- What it does: serves as a rail, upper or lower, on which a forklift's fork frame shifts 100 mm to either side.
- Datum: middle of the length, and the sliding edge; mm.
- A plastic cap with a 30.1 slot covers the sliding edge and 24 of each face. Three M6 screws hold it, at 0 and ±215.
- Two arms join the rear face, at 158 to 188 either side, starting 34 from the edge.
- On the lower rail, two tilt cylinders push forward on the rear face at ±105, 57 from the edge, with 19 kN each.
- On the lower rail, the frame's hooks reach 152 from the middle before any shift. A cylinder crosses 109 from the edge.
- Worst load on the upper rail: 35 kN forward and 16.5 kN down, from a hook that always covers at least 372 of its length.
- Dusty indoor air, frequent short strokes.
- 300 a year.

Bright flat bar already has the straight faces and the 30 mm thickness that the cap's slot wants. So the part is sawn from S355, drilled and tapped; nothing is milled.

Its length is 504 mm. The lower hooks reach 152 + 100 = 252 mm at full shift, exactly the bar's end, so they stay fully supported.

The height of 105 mm leaves 71 mm of face for each arm's weld and stops 4 mm short of the crossing cylinder. Forward pull bends the bar across its 30 mm, where the modulus is 15,750 mm³. Spread over 372 mm, 35 kN makes about 1.2 kN m between the arms, or 76 MPa, and the downward load adds 10. On the lower bar the tilt cylinders push straight against the frame's thrust.

The three M6 threads are 14 mm deep in the sliding edge. Their pattern is symmetrical, so the same bar turned over serves above and below. It is powder coated after welding, with the threads plugged, and the sliding edge and 24 mm of each face masked. A coat of 0.06 to 0.1 mm a face would make the 30 mm 30.12 to 30.2, too thick for the cap's slot of 30.1. The bare steel is greased before the cap goes on.

CAD program (build123d, mm):

```python
"""Tilt bar."""

import math
from build123d import *

BAR_T = 30
BAR_H = 105
BAR_X = 252
CAP_SCREWS = (-215, 0, 215)
PITCH = {3: 0.5, 4: 0.7, 5: 0.8, 6: 1, 8: 1.25, 10: 1.5, 12: 1.75, 16: 2}
WAY = {"x": Vector(1, 0, 0), "y": Vector(0, 1, 0), "z": Vector(0, 0, 1)}
CUT = Mode.SUBTRACT


def across(axis, at):
    return {"x": Plane.YZ.offset(at), "y": Plane.XZ.offset(-at), "z": Plane.XY.offset(at)}[axis]


def outline(axis, at, corners):
    """A polygon; a third number at a corner is its radius."""
    with BuildSketch(across(axis, at)) as sketch:
        Polygon(*[c[:2] for c in corners], align=None)
        for u, v, radius in (c for c in corners if len(c) > 2 and c[2]):
            fillet(sketch.vertices().sort_by_distance((u, v, 0))[0], radius)
    return sketch.sketch


def circles(axis, at, centres, d):
    with BuildSketch(across(axis, at)) as sketch:
        with Locations(*centres):
            Circle(d / 2)
    return sketch.sketch


def prism(axis, corners, start, end, mode=Mode.ADD):
    extrude(outline(axis, start, corners), end - start, dir=WAY[axis], mode=mode)


def bosses(axis, centres, d, start, end, mode=Mode.ADD):
    extrude(circles(axis, start, centres, d), end - start, dir=WAY[axis], mode=mode)


def holes(axis, centres, d, start, end):
    bosses(axis, centres, d, start, end, CUT)


def cones(axis, centres, d0, d1, start, end):
    """Countersinks, lead-in chamfers and drill points."""
    with Locations(*[Plane(across(axis, start).from_local_coords(c), z_dir=WAY[axis] * (end - start)) for c in centres]):
        Cone(d0 / 2, d1 / 2, abs(end - start), align=(Align.CENTER, Align.CENTER, Align.MIN), mode=CUT)


def blind(axis, centres, size, start, depth):
    """Blind tapped holes: the thread, and the core hole three pitches further."""
    core, floor = size - PITCH[size], start + depth + math.copysign(3 * PITCH[size], depth)
    holes(axis, centres, size, start, start + depth)
    holes(axis, centres, core, start, floor)
    cones(axis, centres, core, 0, floor, floor + math.copysign(0.3 * core, depth))


def rect(u0, u1, v0, v1, radius=0):
    return [(u0, v0, radius), (u1, v0, radius), (u1, v1, radius), (u0, v1, radius)]


with BuildPart() as bar:
    prism("y", rect(-BAR_X, BAR_X, -BAR_H, 0), 0, BAR_T)
    blind("z", [(x, BAR_T / 2) for x in CAP_SCREWS], 6, 0, -14)

result = bar.part
```
